Seedling cups travel in a loop over a flat steel deck. Each needs a trapdoor that falls open over a window in the deck and is shut again by the window's far end.

Datum: the cup's axis at deck level, x forward in travel. The cup's foot is 10 mm up, with a bore of 54.6 mm. A 3 mm hinge pin lies across at x = 21, 5.5 mm up, between lugs 20 mm apart. The window reaches 31 mm to one side of the cup's path and 39 mm to the other.

Every second cup has this door. The others have one held up by the deck outside the window, so this one may touch the deck only within 15 mm of the path. It must fall by its own weight, wet or dirty with peat. 3,900 a year.

Weight opens this door, so metal beats plastic: 1 mm stainless 304 gives about 19 g, and wet peat doesn't rust it. The blank is laser-cut and bent.

The plate is part of a 56 mm disc and closes the cup's bore, but for gaps beside the hinge and the runner. It hangs 1.8 mm under the foot, so grit doesn't jam it. At the front a tongue 19.4 mm wide is curled into an eye of 3.4 mm for the 3 mm pin, loose enough to swing when dirty.

A runner, 16 mm wide, trails behind the plate on the cup's path. It slopes down at 40° to just above the deck and holds the door up. Over the window it loses its support, and the door drops. The window's far end then pushes the hanging plate up, and the slope lifts it the last few millimetres without a step. Being only 8 mm either side of the path, the runner stays well inside the window.

CAD program (build123d, mm):

```python
"""Tail flap. Its runner trails in the middle, so it falls at the window."""

import math
from build123d import *

ORIGIN = (0, 0)


def sin(degrees):
    return math.sin(math.radians(degrees))


def cos(degrees):
    return math.cos(math.radians(degrees))


def polar(p, r, angle):
    return p[0] + r * cos(angle), p[1] + r * sin(angle)


def slope(p, q):
    return math.degrees(math.atan2(q[1] - p[1], q[0] - p[0]))


FLAP_HINGE = (21, 5.5)


def region(edges):
    face = Face(Wire(edges))
    return Sketch([face if face.normal_at().Z > 0 else -face])


def rounded_path(points, radius, closed=False):
    """Lines through the points, with an arc at each corner. A point of an outline may carry its own radius."""
    corners = [Vector(*p[:2]) if closed else Vector(*p) for p in points]
    spans, count = [], len(corners)
    for k, c in enumerate(corners):
        r = points[k][2] if closed and len(points[k]) > 2 else radius
        if not r or not closed and k in (0, count - 1):
            spans.append((c, None, c))
            continue
        a, b = (corners[k - 1] - c).normalized(), (corners[(k + 1) % count] - c).normalized()
        half = a.get_angle(b) / 2
        reach = r * cos(half) / sin(half)
        spans.append((c + a * reach, c + (a + b).normalized() * (r / sin(half) - r), c + b * reach))
    edges = []
    for k, (start, middle, end) in enumerate(spans):
        if middle is not None:
            edges.append(Edge.make_three_point_arc(start, middle, end))
        if (closed or k < count - 1) and (spans[(k + 1) % count][0] - end).length > 1e-6:
            edges.append(Edge.make_line(end, spans[(k + 1) % count][0]))
    return edges


def outline(points, radius=0):
    return region(rounded_path(points, radius, closed=True))


def oblong(x0, x1, y0, y1, radius=0):
    return outline([(x0, y0), (x1, y0), (x1, y1), (x0, y1)], radius)


def discs(d, *centres):
    return Sketch([Face(Wire.make_circle(d / 2, Plane((*c, 0)))) for c in centres or [ORIGIN]])


def ring(d, wall):
    return discs(d) - discs(d - 2 * wall)


def folded(points, t, radius):
    """The section of a bent sheet. The points follow one face; the metal lies to their left. radius is the inner one."""
    turns = [0, *((slope(b, c) - slope(a, b) + 180) % 360 - 180 for a, b, c in zip(points, points[1:], points[2:])), 0]
    ways = [slope(points[0], points[1]), *(slope(a, b) for a, b in zip(points, points[1:]))]
    near = [(*p, 0 if not turn else radius + t * (turn > 0)) for p, turn in zip(points, turns)]
    far = [(*polar(p, t / cos(turn / 2), way + 90 + turn / 2), 0 if not turn else radius + t * (turn < 0)) for p, turn, way in zip(points, turns, ways)]
    return outline(near + far[::-1])


def at_z(z):
    return Pos(0, 0, z)


CUP_LUGS = (10, 13.5)
FLAP_T = 1
FLAP_CURL = 1.7
FLAP_Z = FLAP_HINGE[1] + FLAP_CURL


def flap_plate():
    x, z = FLAP_HINGE
    neck = CUP_LUGS[0] - 0.3
    with BuildPart() as part:
        extrude(at_z(FLAP_Z) * ((discs(56) & oblong(-24, x - 7.5, -30, 30)) + oblong(0, x, -neck, neck)), amount=FLAP_T)
        curl = ring(2 * (FLAP_CURL + FLAP_T), FLAP_T) - oblong(-5, 0, 0, 5)
        extrude(Plane.XZ * Pos(x, z) * curl, amount=neck, both=True)
    return part.part


drop = FLAP_Z - 0.05
with BuildPart() as part:
    add(flap_plate())
    extrude(Plane.XZ * folded([(-27 - drop * cos(40) / sin(40), 0.05), (-27, FLAP_Z), (-20, FLAP_Z)], FLAP_T, 1), amount=8, both=True)

result = part.part
```
